Four links hold the driven rear axle of a 980 kg delivery vehicle fore and aft. This is the bar between a link's two ball-jointed ends.

- The joints' centres are 287.7 mm apart, and that distance must be adjustable by a few millimetres to square the axle.
- Each joint is a rod end with an M14 x 2 thread, which runs from 24 to 62 mm from the ball's centre. It is secured by a lock nut 7 mm high.
- Peak drive torque puts 3.4 kN along the most loaded link, pushing or pulling.
- It hangs in the open behind the battery bay, in stones, water and salt.
- 1,600 a year.

Both ends need an M14 x 2 thread, and its tapping size is 12 mm. A tube of 22 mm outside with a 5 mm wall already has that bore, so it is only sawn and tapped, with no drilling.

The load is small for it. Round the thread 226 mm² remain, which gives 15 MPa at 3.4 kN. The tube is so short that it would yield there, at about 53 kN, before it buckled. S235 is enough; the thick wall is there for the threads.

The tube is 211.7 mm long and ends 38 mm from each ball. That puts 24 mm of thread inside and leaves room for the lock nut. The threads are cut 32 mm deep, so each rod end can be screwed in up to 7 mm further.

CAD program (FreeCAD, mm):

```python
"""Trailing link."""

import math
import FreeCAD as App
import Part
from FreeCAD import Vector

LINK_RUN = (287, 20)
LINK_TUBE = (22, 5)
LINK_END = 38

LINK_L, LINK_THREAD = math.hypot(*LINK_RUN), 32

z0, z1 = LINK_END, LINK_L - LINK_END

tube = Part.makeCylinder(LINK_TUBE[0] / 2, z1 - z0, Vector(0, 0, z0))
bore = Part.makeCylinder(LINK_TUBE[0] / 2 - LINK_TUBE[1], z1 - z0, Vector(0, 0, z0))
threads = [Part.makeCylinder(14 / 2, LINK_THREAD, Vector(0, 0, z)) for z in (z0, z1 - LINK_THREAD)]

result = tube.cut(bore)
for thread in threads:
    result = result.cut(thread)
result = result.removeSplitter()
Part.show(result)
```
